- Turns with a food-plant motor's shaft and keeps jets off the lip seal behind it.
- Datum: the motor's mounting face, z = 0, positive into the motor.
- The shaft is 9 mm across up to z = −2.8. A 15° slope then leads into an 8.5 mm undercut, which ends at an 11 mm shoulder at z = −0.5.
- It runs in a fixed recess, 29.2 mm across, whose rim is at z = −2.5. Its face should lie flush with that rim. The seal begins at z = 0.5.
- A key begins at z = −14; stay behind z = −10.
- 8,000 rpm. The shaft here may reach 145 °C. Hot caustic and food contact.
- It must come off without marking the shaft.
- 1,000 a year.

Heat, caustic and food contact together point to PTFE, and a soft piece will not mark the shaft. It is turned from rod.

The disc is 28 mm across and 2 mm thick. Its back meets the shaft's shoulder, which brings its face flush with the rim and leaves a 0.6 mm gap around it.

PTFE grows more than steel. Over 125 K the 9 mm bore gains about 0.12 mm on the shaft. The bore is therefore 8.75 mm, 0.25 mm tight, and about half of that tightness remains at 145 °C. The grip itself falls much further, because hot PTFE softens and creeps.

A mouth of 9.5 mm narrows at 15°, so the piece stretches as it is pushed on. Once home, the back of the bore closes into the undercut. At 145 °C it is still about 0.13 mm smaller than the shaft, and this catch, more than the grip, has to keep the piece on. Run it hot at 8,000 rpm before the series is made, to see that it stays home and turns with the shaft. The hub, which tapers from 11.4 mm to 10 mm across at its end, brings the length to 5.3 mm for grip. A wire hook behind the rim pulls it off.

CAD program (CadQuery, mm):

```python
"""Slinger. z = 0 is its back, at z = -0.5 in the motor, and z runs out of the motor. Drawn free: it is stretched onto the shaft, and the back of its bore closes into the undercut; a wire hook behind its rim draws it off"""

from math import radians, tan
import cadquery as cq

shaft_d = 9
slinger_d, slinger_t, slinger_hub_d, slinger_len = 28, 2, 10, 5.3
undercut_angle = 15


def ramp(larger, smaller):
    """The length of a slope between two diameters, at the same angle as the undercut's."""
    return (larger - smaller) / 2 / tan(radians(undercut_angle))


slinger_press, slinger_mouth = 0.25, 9.5  # PTFE outgrows the shaft when hot, and must still grip it
slinger_bore = shaft_d - slinger_press
slinger_lead_in = [(slinger_mouth, 0), (slinger_bore, ramp(slinger_mouth, slinger_bore))]
slinger_root_d = slinger_hub_d + 1.4
slinger_face = [(slinger_bore, slinger_len), (slinger_hub_d, slinger_len), (slinger_root_d, slinger_t), (slinger_d, slinger_t), (slinger_d, 0)]

slinger = (
    cq.Workplane("XZ")
    .polyline([(d / 2, z) for d, z in slinger_face + slinger_lead_in])
    .close()
    .revolve(360, (0, 0), (0, 1))
)

# the root of the hub
slinger = (
    slinger.edges("%CIRCLE")
    .filter(lambda e: abs(e.radius() - slinger_root_d / 2) < 0.01)
    .fillet(1.5)
)

# the front of the rim
slinger = (
    slinger.edges("%CIRCLE")
    .filter(lambda e: abs(e.radius() - slinger_d / 2) < 0.01 and e.Center().z > slinger_t / 2)
    .fillet(0.4)
)

result = slinger
```
